- Latches a removable wing panel to a drone's body. It clicks in as the panel slides home and is freed by one finger.
- Datum: the seam plane and the catch's axis in the chord plane.
- Panel side: a slot 15.1 x 3.3 mm, from 19 to 30 mm outboard, open at both ends. The catch is bonded in it with epoxy.
- Body side: a wall whose far face is 30 mm inboard, with a T-shaped window. It is 15.6 mm wide from 4.2 to 1.4 mm above the axis, and 10.6 mm wide from there to 1.9 mm below. The wall is 3 mm thick there, and the window's mouth, toward the seam, flares by 0.8 mm all round.
- Room behind the wall: 26 mm long, 17 mm wide, 6 mm above the axis and 3 mm below.
- The finger comes from below, 15 mm behind the wall, and should need 4 to 10 N.
- Pull: 157 N outward, when two feet skid at 23 N each. Their arms pry the panel off: they bear on body and panel by flanks 67 mm long, whose upper ends are 229 mm above the feet.
- Used at every flight, outdoors. 6,000 a year.

The catch has to be spring and hook in one, so it is a single leaf of glass-filled nylon, injection moulded, 10 mm wide and 3.2 mm thick.

Two ears widen it to 15 mm just behind the body's wall. They lie within the leaf's own thickness, so a pull runs almost straight along it and doesn't bend it free. The ears overlap the window's shoulders by 1.8 mm in height and 2.2 mm on each side. Thus 157 N presses on 7.9 mm² at 20 MPa, about a fifth of what damp glass-filled nylon bears.

The window's flare lifts the ears' tips by the first 0.3 mm, and ramps 6 mm long lift the leaf as it enters. It bends over the 49 mm from the panel's slot. A finger 64 mm from the slot needs about 5 N to raise the ears 1.8 mm, taking 6,000 MPa for damp nylon, and the strain stays near 0.35%. The leaf runs on 24 mm past the wall to meet that finger.

A 19 mm wide head stops against the slot's outer end and takes the pull. The epoxy holds the catch against the push of clicking in.

The model, in build123d:

```python
"""Wing catch. A leaf whose two ears drop behind the body's wall; a finger frees it from below. x runs outboard from the seam, and -y is up."""

from build123d import *

PLAY = 0.15  # between mouldings that slide together
SADDLE_W = 60
CATCH_W = 10
CATCH_T = 3.2
CATCH_PAD = 24
EAR_W, EAR_T, EAR_L, EAR_RAMP, EAR_TIP = 15, 2, 2.5, 6, 0.5
CATCH_HEAD = (3, 19)
CATCH_GUIDE = 19


def patch(x, z, width, height, r):
    with BuildSketch() as sketch:
        with Locations((x, z)):
            RectangleRounded(width, height, r) if r else Rectangle(width, height)
    return sketch.sketch


wall, (head, width), top = SADDLE_W / 2, CATCH_HEAD, -CATCH_T / 2
face = -wall - PLAY
with BuildPart() as catch:
    with BuildSketch(Plane.XZ.offset(top)):
        add(patch((head - CATCH_PAD) / 2, 0, 2 * wall + head + CATCH_PAD, CATCH_W, 2))
        add(patch((CATCH_GUIDE + wall + head) / 2, 0, wall + head - CATCH_GUIDE, EAR_W, 1))
        add(patch(wall + head / 2, 0, head, width, 0.5))
    extrude(amount=CATCH_T)
    with BuildSketch():
        Polygon((face, top), (face, top + EAR_T), (face - EAR_L, top + EAR_T), (face - EAR_L - EAR_RAMP, top + EAR_TIP), (face - EAR_L - EAR_RAMP, top), align=None)
    extrude(amount=EAR_W / 2, both=True)

result = catch.part
```
